To follow black tape, a buggy looks at the floor with an infrared emitter and a receiver side by side in one body. It hangs under a 1.6 mm circuit board whose underside is 15.9 mm above the floor, and it must see the floor from less than 15 mm without light passing straight from one side to the other. The board offers four 1 mm lead holes on a 5.5 x 2.54 mm rectangle about the body's centre, two 1.6 mm holes 5.3 mm apart across it, and a 1 mm hole at x = 4.65 and y = -2.45 mm from that centre, with x along the body and z up. It must not go in the wrong way round; 4,000 a year.

Crosstalk between the two sides decides the form. The lenses are 3 mm domes, 4.4 mm apart, and a screen 1 mm thick stands between them. It reaches 0.5 mm lower than the lenses, so light has to go by way of the floor. That holds only if the screen is opaque and the lenses are clear. A single moulding in one plastic can't be both, and has no room for the emitter and receiver. So the body has two pockets 3.2 mm square right through it, centred on the lenses, which leave a wall of 1.2 mm between them. The emitter and receiver are pieces of their own, which the program below leaves out: 3.1 mm square and 5 mm high, each in clear epoxy with its own lens and two of the four leads, in tinned metal. The emitter goes in at +x with its cathode toward +y, the receiver at -x with its collector toward -y. They are glued in, with 0.05 mm all round for the glue, because the body hangs on their soldered leads: its pegs are loose in their holes and wouldn't hold it up.

The body is moulded in a black polycarbonate that stops infrared, 10.2 x 5.8 mm and 7 mm high over the screen. That puts the screen 8.9 mm and the lenses 9.4 mm above the floor, well inside the 15 mm range, with clearance for grit.

Two pegs of 1.5 mm enter the 1.6 mm holes and square the body to the board, so the leads needn't do that. A third peg of 0.8 mm stands off centre and meets a hole in one position only, which prevents reversed fitting. The four 0.5 mm leads pass the board by 0.8 mm for soldering.

The part in CadQuery (millimetres):

```python
"""Line sensor's black body. Hangs from z = 0 and looks at the floor."""

import cadquery as cq

BOARD = 1.6  # FR4
SENSOR_BODY = (10.2, 5.8, 7)
SENSOR_LENS_D = 3
SENSOR_POCKET = 3.2  # square; the clear emitter and receiver are glued in
SENSOR_PEGS = 5.3
SENSOR_PEG_D = 1.5
SENSOR_KEY = (4.65, -2.45)  # a third, thin peg, so that it fits one way only

long, wide, high = SENSOR_BODY
lens_x = (SENSOR_LENS_D + 1.4) / 2

sensor = (
    cq.Workplane("XY")
    .rect(long, wide)
    .extrude(-(high - 2))
    .edges("|Z and <X")
    .chamfer(1.6)
    .union(cq.Workplane("XY").rect(1, wide).extrude(-high))  # screen between the lenses
    .pushPoints([(-lens_x, 0), (lens_x, 0)])
    .rect(SENSOR_POCKET, SENSOR_POCKET)
    .cutBlind(-high)  # right through, centred on the lenses
    .pushPoints([(0, -SENSOR_PEGS / 2), (0, SENSOR_PEGS / 2)])
    .circle(SENSOR_PEG_D / 2)
    .extrude(BOARD + 0.3)
    .pushPoints([SENSOR_KEY])
    .circle(0.4)
    .extrude(BOARD)
)

result = sensor
```
